- Covers a chain drive at the side of a conveyor, inside its stand. 60 a year.
- Datum: centre of the drive plate, on its inner face; z toward the chain, y up.
- Drive plate: 210 wide × 300 high × 18 mm thick. It has M4 threads in both upright edges, at y = ±115, z = 10.
- Turning parts: sprocket hubs end at z = 46. The chain spans x = ±94, from y = 121 down to -116.
- A stand rail begins at z = 80.
- To be reached without taking the guard off: four motor screws (x from -19 to 55, y from -122 to -48) and the belt's tensioning screw at x = 0, y = 10.
- Window: clear sheet 206 × 292 × 3 mm on the outside, with four M4 screws at x = ±92, y = ±130.
- Fingers must be kept out while the chain runs.

The guard is a shallow box that slips over the drive plate like a lid. It is folded from 1.52 mm DC01 and powder-coated. Inside it is 0.6 mm larger than the plate each way, and its flanges run from z = 53 back to z = 4, so they overlap the plate's edge by 14 mm and leave no gap for a finger. Four 4.5 mm holes in the flanges meet the plate's edge threads.

The face's inner side is at z = 51.5, which clears the turning hubs by 5.5 mm and stays well short of the stand's rail.

Chain and belt need tensioning now and then, so the face has an opening of 160 × 268 mm. It uncovers all the motor and tensioning screws, and only the window has to come off. The frame left around it is about 27 mm wide at the sides, enough for pressed-in M4 nuts in 5.4 mm holes, and the window overlaps the opening by 23 mm at the sides and 12 at top and bottom.

The part in FreeCAD (millimetres):

```python
"""Chain guard. With its window off, chain and belt are tensioned, and the chain changed, through the opening.

Here z = 0 is the face's outer side, which is z = 53 in the brief, and z runs back toward the drive plate."""

import math
import FreeCAD as App
import Part
from FreeCAD import Vector

X = Vector(1, 0, 0)
SIDES = (-1, 1)
CLEAR = {3: 3.4, 4: 4.5, 5: 5.5, 6: 6.6, 8: 9.0, 12: 13.5}


def corners(x, y):
    return [(i * x, j * y) for i in SIDES for j in SIDES]


THIN = 1.52
RELIEF = 1.5
CLINCH_HOLE = {4: 5.4, 5: 6.4, 6: 8.7}
SAWN_PLAY = 0.6
CHEEK_W = 210
DRIVE_PLATE_H = 300
GUARD_FACE = 53
GUARD_LAP = 4
GUARD_OPENING = (160, 268)
GUARD = (CHEEK_W + 2 * THIN + SAWN_PLAY, DRIVE_PLATE_H + 2 * THIN + SAWN_PLAY, GUARD_FACE - GUARD_LAP)
GUARD_SCREW, GUARD_SCREW_Z, GUARD_PANE_SCREWS = 115, 10, corners(92, 130)


def corner(before, point, after):
    """A corner as a list of one point, or rounded to its radius as the three points of an arc."""
    p, r = Vector(point[0], point[1], 0), point[2] if len(point) > 2 else 0
    if not r:
        return [p]
    u = (Vector(before[0], before[1], 0) - p).normalize()
    v = (Vector(after[0], after[1], 0) - p).normalize()
    half = u.getAngle(v) / 2
    return [p + u * (r / math.tan(half)), p + (u + v).normalize() * (r / math.sin(half) - r), p + v * (r / math.tan(half))]


def outline(points):
    """A face through (x, y) or (x, y, corner radius) points."""
    turns, edges = [corner(points[k - 1], p, points[(k + 1) % len(points)]) for k, p in enumerate(points)], []
    for turn, following in zip(turns, turns[1:] + turns[:1]):
        if len(turn) == 3:
            edges.append(Part.Arc(*turn).toShape())
        if (following[0] - turn[-1]).Length > 1e-6:
            edges.append(Part.LineSegment(turn[-1], following[0]).toShape())
    return Part.Face(Part.Wire(edges))


def prism(face, low, high):
    solid = face.extrude(Vector(0, 0, high - low))
    solid.translate(Vector(0, 0, low))
    return solid


def rounded(width, height, radius):
    return outline([(x * width / 2, y * height / 2, radius) for x, y in ((1, 1), (-1, 1), (-1, -1), (1, -1))])


def fold(width, height, depth):
    """A sheet with its outer face on z = 0 and four flanges folded up at a radius of one thickness; the corners are relieved."""
    t = THIN
    channels = []
    for span, run, axis, angle in ((width, height, X, 90), (height, width, Vector(1, 1, 1), 120)):
        a, reach = span / 2, run / 2 - 2 * t - RELIEF
        profile = outline([(-a, depth), (-a, 0, 2 * t), (a, 0, 2 * t), (a, depth), (a - t, depth), (a - t, t, t), (t - a, t, t), (t - a, depth)])
        channel = prism(profile, -reach, reach)
        channel.rotate(Vector(0, 0, 0), axis, angle)
        channels.append(channel)
    return channels[0].fuse(channels[1]).removeSplitter()


# Each guard hole runs across the guard, through both side flanges
GUARD_HOLES = [Part.makeCylinder(CLEAR[4] / 2, GUARD[0] + 2, Vector(-GUARD[0] / 2 - 1, j * GUARD_SCREW, GUARD_FACE - GUARD_SCREW_Z), X) for j in SIDES]

part = fold(*GUARD)
opening = prism(rounded(*GUARD_OPENING, 10), -1, THIN + 1)
pane_holes = [Part.makeCylinder(CLINCH_HOLE[4] / 2, THIN + 2, Vector(x, y, -1)) for x, y in GUARD_PANE_SCREWS]
for cutter in [opening] + pane_holes + GUARD_HOLES:
    part = part.cut(cutter)

result = part
Part.show(result)
```
